- Carries the small gearmotor that drives a latch slide by a lead screw, on a tray that hangs from tapes. Every gram is hoisted.
- Datum: x from the motor's mounting face towards the slide, y from the screw's axis, z from the tray's top.
- Motor: 28 mm diameter, axis at z 27, spigot 10.3 mm, two M3 threads at y ±10. Its screw points along x.
- Tray: M5 nuts at x 18, y ±20.
- The slide's nut travels along the screw and comes as near as x 34.
- Thrust along the screw: 100 N in work, 250 N if the slide jams, either way.
- 2,000 a year.

A jammed slide decides the sheet. It pushes with 250 N at 27 mm above the tray, or 6.75 N·m. The weakest section runs through the foot's two screw holes: 48 mm x 3² / 6 = 72 mm³, so 94 MPa. That is about half the yield of 5052-H32, and 3 mm of aluminium keeps the hoisted weight low.

The bracket is a simple angle, laser cut and bent once. It is 60 mm wide, so that the M5 screws stand well apart and resist twisting. The foot points towards the slide and ends at x 28, short of the nut.

The upright is 43 mm high. Its 10.4 mm hole centres the motor's spigot, so the two M3 screws needn't locate it. The foot's holes are 6 mm for M5, which lets the motor settle in line with the lead nut before it is tightened.

The part in FreeCAD (millimetres):

```python
"""Latch bracket. The motor's face lies on x = 0."""

import FreeCAD as App
import Part
from FreeCAD import Vector
import math

SHEET = 3  # thickness of the bracket's sheet
CLEAR = {3: 3.4, 4: 4.5, 5: 5.5, 6: 6.6, 8: 9}  # clearance holes
TRAY_T = 3
TRAY_Z = 426
TRAY_TOP = TRAY_Z + TRAY_T
SCREW_Z = 456
BRACKET_W = 60
BRACKET_FEET = [(18, -20), (18, 20)]
LATCH_MOTOR_PITCH = 20
X = Vector(1, 0, 0)
Z = Vector(0, 0, 1)


def pair(pitch, at=(0, 0)):
    return [(at[0] - pitch / 2, at[1]), (at[0] + pitch / 2, at[1])]


def holes(spots, direction, diameter, depth):
    """Holes that go in from a plane."""
    return [Part.makeCylinder(diameter / 2, depth, spot, direction) for spot in spots]


rise = SCREW_Z - TRAY_TOP
height = rise + 16
length = BRACKET_FEET[0][0] + 10
inner = SHEET
outer = inner + SHEET


def point(x, z):
    return Vector(x, -BRACKET_W / 2, z)


def bend(radius):
    """The middle of a quarter bend around (outer, outer)."""
    d = radius * math.sqrt(0.5)
    return point(outer - d, outer - d)


section = Part.Wire([
    Part.LineSegment(point(outer, 0), point(length, 0)).toShape(),
    Part.LineSegment(point(length, 0), point(length, SHEET)).toShape(),
    Part.LineSegment(point(length, SHEET), point(outer, SHEET)).toShape(),
    Part.Arc(point(outer, SHEET), bend(inner), point(SHEET, outer)).toShape(),
    Part.LineSegment(point(SHEET, outer), point(SHEET, height)).toShape(),
    Part.LineSegment(point(SHEET, height), point(0, height)).toShape(),
    Part.LineSegment(point(0, height), point(0, outer)).toShape(),
    Part.Arc(point(0, outer), bend(outer), point(outer, 0)).toShape(),
])
bracket = Part.Face(section).extrude(Vector(0, BRACKET_W, 0))

feet = [Vector(x, y, SHEET) for x, y in BRACKET_FEET]
screws = [Vector(SHEET, y, z) for y, z in pair(LATCH_MOTOR_PITCH, (0, rise))]
bracket = bracket.cut(
    holes(feet, -Z, CLEAR[5] + 0.5, SHEET)
    + holes([Vector(SHEET, 0, rise)], -X, 10.4, SHEET)
    + holes(screws, -X, CLEAR[3], SHEET)
)

result = bracket
Part.show(result)
```
